This plate joins a turning ring to the frame that lifts sheets of 500 kg. Positions are from the turning axis.

- Above: the ring's turning part, 210 mm inside and 310 outside, with eight M12 threads on a 250 mm circle. A drive hub with a 95.9 mm spigot, 5 mm high, and four M10 screws on a 70 mm circle turns the plate with 350 N m. Both must be centred.
- Below: four load cells on M12 bolts at ±260 and ±290 mm, each carrying 1.5 kN.
- Also below: two boxes, each on four M6 screws at x = ±200 and ±270, y = ±152 mm.
- A hose and a cable pass down 80 mm from the axis, on the -x side, and stand still while the plate turns by 90°, anticlockwise seen from above.
- A stop lug is welded on top.
- 40 a year.

The load cells set the outline: 640 x 660 mm leaves 60 and 40 mm beyond them. Two cells pull 3 kN at 135 mm outside the ring. In 15 mm plate that is about 35 MPa, even if only a strip as wide as the ring carries it. The thickness is there for stiffness and for the recesses, and S235 will do.

Hose and cable stay put, so the plate needs a curved slot, 40 mm wide at 80 mm radius and swept over 90°. It fits between hub and ring, with 5 mm left to the ring's seat.

Ring and hub must share one axis, or the hub would fight the bearing. Both sit in recesses 2 mm deep: a 96 mm one for the hub, and an annular one whose inner wall, 209.9 mm, centres the ring's bore. They are milled in one set-up, after the lug is welded, since welding would warp them.

The outline and slot are laser-cut. The bolt holes are plain, and the eight for the boxes are tapped M6.

The model, in FreeCAD:

```python
"""Head plate."""

import FreeCAD as App
import Part
from FreeCAD import Vector
from math import cos, pi, radians, sin

Z = Vector(0, 0, 1)
SIDES = (-1, 1)


def grid(dx, dy, x=0, y=0):
    """The four corners of a rectangle about (x, y)."""
    return [(x + i * dx / 2, y + j * dy / 2) for i in SIDES for j in SIDES]


def ring(circle, count, start=45, x=0, y=0):
    """Points spaced evenly on a bolt circle about (x, y)."""
    return [(x + circle / 2 * cos(a), y + circle / 2 * sin(a)) for a in (radians(start + 360 * k / count) for k in range(count))]


CLEAR = {6: 6.6, 8: 9, 10: 11, 12: 13.5, 16: 17.5, 20: 22}
PILOT_PLAY = 0.1
RING_RACE = 310
RING_BORE = 210
RING_INNER_BOLTS = ring(250, 8, 22.5)
RING_RECESS, RING_ROOM = 2, 4  # the ring's milled seat, whose inner wall centres it
HUB_SCREWS = ring(70, 4)
HUB_PILOT = (96, 5)
SWIVEL_SWING, SWIVEL_HOSE, SWIVEL_HOSE_HOLE = 90, (-80, 0), 40
HEAD_PLATE = (640, 660, 15)
SPINE_Y = 290
LOAD_CELLS = grid(520, 2 * SPINE_Y)
HEAD_BOX_X = 235
HEAD_BOX_SCREWS = grid(70, 304)


def barrel(d, z0, z1, x=0, y=0):
    return Part.makeCylinder(d / 2, z1 - z0, Vector(x, y, z0))


def arc(x, y, r, start, end):
    return Part.ArcOfCircle(Part.Circle(Vector(x, y, 0), Z, r), start, end).toShape()


def arc_slot(radius, width, start, end, height):
    """A round-ended slot along an arc about the origin."""
    edges = [
        arc(0, 0, radius + width / 2, start, end),
        arc(radius * cos(end), radius * sin(end), width / 2, end, end + pi),
        arc(0, 0, radius - width / 2, start, end),
        arc(radius * cos(start), radius * sin(start), width / 2, start - pi, start),
    ]
    return Part.Face(Part.Wire(edges)).extrude(Vector(0, 0, height))


INNER_SEAT = (RING_BORE - PILOT_PLAY, RING_RACE + RING_ROOM)

HEAD_BOX_HOLES = [(s * HEAD_BOX_X + x, y) for s in SIDES for x, y in HEAD_BOX_SCREWS]

w, h, t = HEAD_PLATE
plate = Part.makeBox(w, h, t, Vector(-w / 2, -h / 2, 0))
plate = plate.makeFillet(20, [e for e in plate.Edges if e.BoundBox.ZLength > t / 2])

# hose and cable stand still in it as the head turns
plate = plate.cut(arc_slot(-SWIVEL_HOSE[0], SWIVEL_HOSE_HOLE, radians(180 - SWIVEL_SWING), pi, t))

for points, d in ((RING_INNER_BOLTS + LOAD_CELLS, CLEAR[12]), (HUB_SCREWS, CLEAR[10]), (HEAD_BOX_HOLES, 6)):
    plate = plate.cut([barrel(d, 0, t, x, y) for x, y in points])

plate = plate.cut(barrel(HUB_PILOT[0], t - RING_RECESS, t))
inner, outer = INNER_SEAT
plate = plate.cut(barrel(outer, t - RING_RECESS, t).cut(barrel(inner, t - RING_RECESS, t)))

result = plate.removeSplitter()
Part.show(result)
```
